In our outrunner motor, fourteen magnets of alternating polarity sit inside a ring that closes their magnetic circuit and holds them against centrifugal force. This is that ring. Heights are from the motor's mounting face.

The magnets' backs lie on a 30.76 mm diameter, from 6.8 to 14.3 mm high, and are glued in. Each pole passes about 4.4 T mm of flux (field times width), half to either side; this is an estimate. The magnets weigh 0.33 g each.

A spigot of 30.76 mm on the rotor's top piece enters your ring from above and stops it with a shoulder at 16.5 mm. Balancing putty, 1.4 mm high, goes on the bore just under the magnets. Below, the motor's leads pass at up to about 3 mm.

Top speed is 32,760 rpm, unloaded on a full battery, in open air and dust. Make 12,000 a year.

The ring must conduct flux, so it is steel: S235 tube, turned inside and out in one chucking so that bore and outside are concentric, then painted against rust on the outside and the ends. The bore is masked, since paint would fill the 0.02 mm a side that is left for glue; a wipe of that glue covers the steel left bare under the magnets and in the gaps between them.

The wall follows from the flux. Half a pole's share, 2.2 T mm, in 1.35 mm of steel is 1.6 T, just short of where mild steel saturates. The outside diameter is therefore 33.5 mm over a 30.8 mm bore. The 0.04 mm between bore and magnets or spigot is for glue.

Strength is no issue. At 32,760 rpm the ring's own mass gives 24 MPa of hoop stress and the magnets add about 8, against a yield of 235 MPa.

It runs from 5 to 16.5 mm high. That leaves 1.8 mm of bore under the magnets for the putty, and about 2 mm of air above the leads. The outer edges have 0.2 mm chamfers.

The part in FreeCAD (millimetres):

```python
"""Flux ring."""

import FreeCAD as App
import Part
from FreeCAD import Vector

BELL_D = 33.5
Z_RING = 5
Z_RIM = 16.5
RING_BORE = 30.8  # the wall carries the magnets' flux below the steel's knee
RING_CHAMFER = 0.2

ring = Part.makeCylinder(BELL_D / 2, Z_RIM - Z_RING, Vector(0, 0, Z_RING))
rims = [e for e in ring.Edges if isinstance(e.Curve, Part.Circle)]
ring = ring.makeChamfer(RING_CHAMFER, rims)
ring = ring.cut(Part.makeCylinder(RING_BORE / 2, Z_RIM))

result = ring
Part.show(result)
```
